This latch holds shut the side flap of an outdoor wall-mounted car charger (-30 to 50 °C, 20 J knocks, 20,000 a year); it frees the flap when a thumb presses its wall-side half, and catches by itself on closing. Measured from its upright pivot, a headed 2 mm pin, the flap has two lugs, 4.4 mm long, centred 11.5 mm above and below the middle, its outer face 4 mm inward, and two arms under the lugs that end 3.3 mm toward the front; a spring 3.6 mm across, ending 3.5 mm toward the wall and 3 mm outward, pushes outward with 3.5 N, and the fixed keeper has its edge 2.9 mm toward the front and its underside 14 mm inward, open over 29 mm of height. The surrounding pocket leaves 8.8 mm to the front, 18.7 mm up and down, and 19 mm inward.

The latch has to rock, not flex, so it is a rigid lever on the pin. Polycarbonate stays tough in frost, and moulding suits 20,000 a year: one slide frees the hook and two pins form the bore.

- **Hook:** its face lies 14.2 mm inward of the pivot and catches 1.7 mm. Rocking 11° moves it 14.2 × sin 11° = 2.7 mm, enough to let go. Its slope of about 45° rides over the keeper on closing.
- **Stops:** the 27 mm wide leg rests on the flap's two arms. When pressed, the wall-side lower edge meets the flap at 11°.
- **Thumb force:** pressed 5 mm from the pivot, the spring asks 3.5 N × 3.5 / 5 = 2.5 N to start.
- **Body:** it is hollow underneath for the lugs and spring, under a 1.5 mm roof. The 3.8 mm thick ends carry the pin, and a recess in the upper one sinks its head.

The model, in build123d:

```python
"""Latch. X points toward the wall, Y up and Z outward; the pivot stands at X = -42.2, Z = 19, and Y = 0 is the middle."""

from contextlib import contextmanager
from functools import cache
from build123d import *

DRAFT = 1
RIB_DRAFT = 0.6
LATCH_SPRING = (0.45, 3.6, 9)
PIN_FIT = 0.08
PIN_PLAY = 0.22
PIN_HEAD = (1.6, 0.8)
LATCH_X = -42.2
LATCH_Z = 19
LATCH_PIN = 2
LATCH_H = 36
LATCH_FRONT = -47.5
LATCH_REAR = -35
LATCH_LOW = 16.35
LATCH_TOP = 23.5
KEEPER_Z = 5
HOOK_HALF = 8.5
LATCH_LUG = 11.5
LATCH_SPRING_AT = (-38.7, 0, 13)
UPRIGHT = Rot(-90, 0, 0)
CUT = Mode.SUBTRACT


@contextmanager
def pad(start, end, draft=DRAFT, mode=Mode.ADD, on=Location()):
    """A sketch at Z = start, extruded to Z = end and narrowing by its draft."""
    with BuildSketch(mode=Mode.PRIVATE) as outline:
        yield outline
    body = extrude(outline.sketch, abs(end - start), dir=(0, 0, 1), taper=draft, mode=Mode.PRIVATE)
    add(on * Pos(0, 0, start) * (body if end > start else body.mirror(Plane.XY)), mode=mode)


def span(x0, x1, y0, y1, r=0, mode=Mode.ADD):
    """A rectangle between limits, with corners of radius r."""
    with Locations(((x0 + x1) / 2, (y0 + y1) / 2)):
        return RectangleRounded(x1 - x0, y1 - y0, r, mode=mode) if r else Rectangle(x1 - x0, y1 - y0, mode=mode)


def rounds(places, d, start, end, draft=RIB_DRAFT, mode=Mode.ADD, on=Location()):
    """Round bosses."""
    with pad(start, end, draft, mode, on), Locations(*places):
        Circle(d / 2)


def holes(places, d, start, end, draft=0, on=Location()):
    rounds(places, d, start, end, draft, CUT, on)


@cache
def make_latch():
    inside = LATCH_SPRING_AT[2] + LATCH_SPRING[2]
    with BuildPart() as latch:
        with pad(LATCH_LOW, LATCH_TOP):
            span(LATCH_FRONT, LATCH_REAR, -LATCH_H / 2, LATCH_H / 2, 2)
        chamfer(latch.faces().sort_by(Axis.Z)[-1].edges(), 1)
        with pad(LATCH_LOW, inside, mode=CUT):
            span(LATCH_FRONT + 2, LATCH_REAR - 1.4, -LATCH_LUG - 2.7, LATCH_LUG + 2.7)
            span(LATCH_FRONT, LATCH_X - 1.2, -HOOK_HALF - 0.2, HOOK_HALF + 0.2, mode=CUT)
        with pad(LATCH_LOW, 1.5, RIB_DRAFT):  # leg and hook
            span(LATCH_FRONT, LATCH_FRONT + 2, -13.5, 13.5)
        with BuildSketch(Plane.XZ):
            x, z = LATCH_FRONT + 2, KEEPER_Z - 0.2
            Polygon((x - 0.5, 1.5), (x + 2.1, z - 0.6), (x + 2.1, z), (x - 0.5, z), align=None)
        extrude(amount=HOOK_HALF, both=True)
        holes([(LATCH_X, -LATCH_Z)], LATCH_PIN + PIN_FIT, -20, 20, on=UPRIGHT)
        holes([(LATCH_X, -LATCH_Z)], PIN_HEAD[0] * LATCH_PIN + PIN_PLAY, LATCH_H / 2 - PIN_HEAD[1] - 0.2, 20, on=UPRIGHT)
    return latch.part


result = make_latch()
```
